Close off the bottom of a balancing robot's leg. The leg ends in a card tube, 32 x 38 mm outside with a 0.5 mm wall and corners cut 8 mm at 45 degrees. Datum is the centre of its lower edge: x outward, z up. The wall is double along the seam in the middle of the inner side.

The wheel's axle crosses at z = 13, through a 13 mm hole in the outer side that must stay open. A gearbox lug hangs down to z = −4 near the centre. The floor is at z = −22, and the whole leg rocks about the axle by up to 35 degrees each way without the foot touching.

There's no load on it. It should match the yellow card leg and weigh next to nothing. We make two a year.

I fold it from one piece of 0.5 mm yellow card, like the end of a parcel. A flat eight-sided sole, about 16 x 22 mm, has a flap on each edge creased up at 45 degrees to meet the tube.

The sole's underside lies 7.5 mm below the tube's edge. That leaves 3 mm between the card and the gearbox lug. The sole stays off the floor: its furthest point is hypot(11, 20.5) = 23 mm from the axle, and the floor is 35 mm away, so no lean brings it down. Even a sole as deep as the tube would clear, at hypot(19, 20.5) = 28 mm, so it's drawn in for looks.

Three flaps, at the front, back and outer side, end in 6 mm tabs that turn upright and glue inside the tube. The inner side has none, because the tube's seam is double there. The outer tab ends about 0.6 mm below the axle hole.

The flaps widen upward, so their edges close against each other with only narrow gaps.

The model, in FreeCAD:

```python
"""Foot. Closes the shin, the tube that ends the leg: eight flaps rise from a sole, and three of them end in glue tabs.

z = 0 is the sole's underside, 7.5 mm below the brief's datum at the tube's lower edge.
"""

import math
import FreeCAD as App
import Part
from FreeCAD import Vector

CARD = 0.5
FOLD = 0.5  # inside radius of a crease
CREASE = FOLD + CARD  # its outside radius
GLUE = 0.05  # glue line in a lap
SHIN_W = 32
SHIN_D = 38
SHIN_CORNER = 8
FOOT_H = 7
FOOT_TAB = 6


def polygon_face(points):
    return Part.Face(Part.makePolygon(points + points[:1]))


def beyond_crease(root, angle):
    """The placement of the card past a crease. root lies on the outer face at the edge: x out of the edge, z into the card."""
    a = math.radians(angle)
    return root * App.Placement(
        Vector(CREASE * math.sin(a), 0, CREASE * (1 - math.cos(a))),
        App.Rotation(Vector(0, 1, 0), -angle),
    )


def flap(root, length, width, angle, taper):
    """A flap creased up from an edge, its ends drawn in by taper."""
    section = polygon_face([
        Vector(0, -length / 2, 0),
        Vector(0, length / 2, 0),
        Vector(0, length / 2, CARD),
        Vector(0, -length / 2, CARD),
    ])
    crease = section.revolve(Vector(0, 0, CREASE), Vector(0, -1, 0), angle)
    card = polygon_face([
        Vector(0, -length / 2, 0),
        Vector(width, taper - length / 2, 0),
        Vector(width, length / 2 - taper, 0),
        Vector(0, length / 2, 0),
    ]).extrude(Vector(0, 0, CARD))
    crease = crease.transformed(root.toMatrix())
    card = card.transformed(beyond_crease(root, angle).toMatrix())
    return crease.fuse(card)


def edge_root(a, b):
    """The root of a flap on the edge a to b of an anticlockwise outline, and that edge's length."""
    along = b - a
    up = Vector(0, 0, 1)
    return App.Placement((a + b) * 0.5, App.Rotation(along.cross(up), along, up, "ZXY")), along.Length


def setback(angle):
    """From a sharp corner to where its crease begins."""
    return CREASE * math.tan(math.radians(angle / 2))


def octagon(grow):
    """The shin's outline grown all round, anticlockwise from the front end of its inner side."""
    x, y = SHIN_W / 2 + grow, SHIN_D / 2 + grow
    c = SHIN_CORNER + grow * (1 - math.tan(math.pi / 8))
    return [
        Vector(-x, c - y, 0), Vector(c - x, -y, 0), Vector(x - c, -y, 0), Vector(x, c - y, 0),
        Vector(x, y - c, 0), Vector(x - c, y, 0), Vector(c - x, y, 0), Vector(-x, y - c, 0),
    ]


sole = octagon(-CARD - GLUE - FOOT_H - setback(45))
slope = math.hypot(FOOT_H, FOOT_H) - 2 * setback(45)
foot = polygon_face(sole).extrude(Vector(0, 0, CARD))
flaps = []
for k in range(8):
    root, length = edge_root(sole[k - 1], sole[k])
    flaps.append(flap(root, length - 0.4, slope, 45, taper=-0.4 * FOOT_H))
    if k in (2, 4, 6):
        top = beyond_crease(root, 45) * App.Placement(Vector(slope, 0, 0), App.Rotation())
        flaps.append(flap(top, FOOT_TAB, FOOT_TAB, 45, taper=1))

result = foot.multiFuse(flaps).removeSplitter()
Part.show(result)
```
